This spindle turns in place to raise and lower the wedge of a DN80 gate valve. Heights are from the bore axis.

- Nut in the wedge: Tr20 × 4 left-hand, 24 mm long; underside at +42 when shut, rising 85 mm.
- Thrust faces: a bronze ring below at +171, bore 20.2 mm; a bronze bush above at +179.3, recessed 31 mm wide, its bore opening out to 21.4 mm at this face. End play 0.3 mm.
- Seals: O-rings 16 × 2.5 on the stem, running in the bush's 20 mm bore from +181.3 to +214. They can be changed only with the line drained.
- Drive adapter: 18 mm bore, resting on the stem at +218, driven through a 6 × 6 × 28 parallel key. The stem may reach +250.
- Loads: 13 kN and 50 Nm at closing; the actuator's rated 100 Nm must not break it.
- Water to 80 °C at 16 bar, long idle periods.
- 2,000 a year.

Thrust, torque and sealing all meet on one shaft that stands in hot water. Quenched and tempered stainless 420 gives strength and resists rust without plating. It is turned; only the keyway is milled.

The thread is 110 mm long, as the nut's 24 mm and 85 mm of travel need 109. A relief of 15.3 mm diameter ends it and is the weakest section. There 13 kN gives 13,000/184 = 71 MPa, and 50 Nm gives 16 × 50,000/(π × 15.3³) = 71 MPa in shear. Together that is about 142 MPa, and twice as much at the actuator's rating.

A collar 30 mm wide and 8 thick takes thrust both ways. Against the bush it bears at about 43 MPa.

Three O-rings share the sealing, because replacing them means draining the line. Their 16 mm grooves leave 2 mm for a 2.5 mm cord, a squeeze of 20%. The adapter rests on the step down to 18 mm.

The part in CadQuery (millimetres):

```python
"""Stem, upright. Its lower end is at z = 0, which is 42 above the bore axis.

AXIS, NECK_TOP and VALVE_TOP are heights above a floor 100 below the bore axis.
"""

import math
import cadquery as cq


def land(d, z0, z1, start=0, end=0):
    """A length of one diameter in a turned outline, with chamfers."""
    bottom = [(d / 2 - start, z0)] if start else []
    top = [(d / 2 - end, z1)] if end else []
    return bottom + [(d / 2, z0 + start), (d / 2, z1 - end)] + top


AXIS = 100
NECK_TOP = 277
VALVE_TOP = 320
COLLAR_D = 30
COLLAR_T = 8
THRUST_T = 3
NECK_SEAT = 9
NUT_Z = 42
STEM_D, STEM_LEAD, STEM_ROOT, STEM_THREAD, STEM_Z = 20, 4, 15.5, 110, AXIS + NUT_Z
THREAD_PLAY = 0.15
COLLAR_Z = NECK_TOP - NECK_SEAT + THRUST_T - STEM_Z
STEM_GROOVES = [(16, COLLAR_Z + 19 + 7 * k, 3.3) for k in range(3)]
STEM_RELIEF = (STEM_ROOT - 0.2, STEM_THREAD + 3, 6)
STEM_END_D, STEM_SHOULDER, STEM_L = 18, VALVE_TOP - 2 - STEM_Z, VALVE_TOP + 30 - STEM_Z
STEM_KEY = (6, 6, 28, STEM_SHOULDER + 15.5, 5.5)  # DIN 6885; width, height, length, z, floor from the axis
STEM = (land(STEM_D - 0.1, 0, COLLAR_Z, 2.5) + land(COLLAR_D, COLLAR_Z, COLLAR_Z + COLLAR_T, 0.5, 0.5)
        + land(STEM_D - 0.1, COLLAR_Z + COLLAR_T, STEM_SHOULDER) + land(STEM_END_D - 0.04, STEM_SHOULDER, STEM_L, 0, 1))


def groove(root, z, width):
    """The ring that a groove takes out of the stem."""
    return (
        cq.Workplane("XY", origin=(0, 0, z - width / 2))
        .circle(root / 2 + 4)
        .circle(root / 2)
        .extrude(width)
    )


def thread_groove(root, crest, pitch_d, lead, angle):
    """One turn of a left-hand trapezoidal thread groove."""
    past = crest + 0.4
    slope = math.tan(math.radians(angle / 2))
    y_root = (lead / 2 + THREAD_PLAY - (pitch_d - root) * slope) / 2
    y_past = (lead / 2 + THREAD_PLAY + (past - pitch_d) * slope) / 2
    helix = cq.Wire.makeHelix(lead, lead, pitch_d / 2, lefthand=True)
    return (
        cq.Workplane("XZ")
        .polyline([(root / 2, y_root), (past / 2, y_past), (past / 2, -y_past), (root / 2, -y_root)])
        .close()
        .sweep(helix, isFrenet=True)
    )


def keyway(width, height, length, z, floor):
    return cq.Workplane("YZ", origin=(floor, 0, z)).slot2D(length, width, 90).extrude(height)


stem = (
    cq.Workplane("XZ")
    .polyline([(0, 0), *STEM, (0, STEM_L)])
    .close()
    .revolve(360, (0, 0, 0), (0, 1, 0))
)
for size in [STEM_RELIEF, *STEM_GROOVES]:
    stem = stem.cut(groove(*size))
stem = stem.cut(keyway(*STEM_KEY))

turn = thread_groove(STEM_ROOT, STEM_D, STEM_D - STEM_LEAD / 2, STEM_LEAD, 30)
for z in range(-STEM_LEAD, STEM_THREAD, STEM_LEAD):
    stem = stem.cut(turn.translate((0, 0, z)))

result = stem
```
